At each end of its travel, a robot's shoulder joint runs against a sacrificial piece. Design that piece; there are two per robot, 600 a year.

It stands on the flat side of a steel lug, on the axis of an M5 thread that lies 121 mm from the joint's axis. From the thread's axis it is 8 mm to the lug's edge and 11.5 mm to the arm's face beside it. The flat end of an iron casting arrives square to the thread, and must touch when it is 25 mm from the lug.

The drive can push with 2,500 N m, and the piece should bear that without folding. In a runaway at full speed it must take up about 500 J while the force on the casting stays near 40 kN. A fitter then replaces it on site with a hexagon key.

500 J at no more than 40 kN needs at least 12.5 mm of travel, so the piece must fold, not just dent. A thin-walled cup of soft S235 does that. I turn it from bar: 16 mm across, the most that the lug's edge allows, and 25 mm long to meet the casting.

The wall is 2 mm. The drive's push is 2,500 / 0.121 = 20.7 kN on π × 14 × 2 = 88 mm², or 235 MPa. That is just the steel's lowest yield in bar up to 16 mm, so there is nothing to spare.

The floor is 3 mm thick with a 5.5 mm hole. One M5 cap screw sits inside the cup, its head 5 mm high, which leaves 17 mm for the wall to fold into. I estimate folding at 36 kN over 13.3 mm, or 480 J, which is slightly short of the 500 J. First samples must be crushed to confirm it.

The model, in CadQuery:

```python
"""J2 crush cup."""

import cadquery as cq

CLEAR = {3: 3.4, 4: 4.5, 5: 5.5, 6: 6.6, 8: 9, 10: 11, 12: 13.5, 20: 22}
CRUSH_THREAD = 5
CRUSH_FLOOR = 3
d, wall, long = 16, 2, 25

result = (
    cq.Workplane("XY")
    .circle(d / 2)
    .extrude(long)
    .faces(">Z")
    .workplane()
    .cboreHole(CLEAR[CRUSH_THREAD], d - 2 * wall, long - CRUSH_FLOOR)
)
```
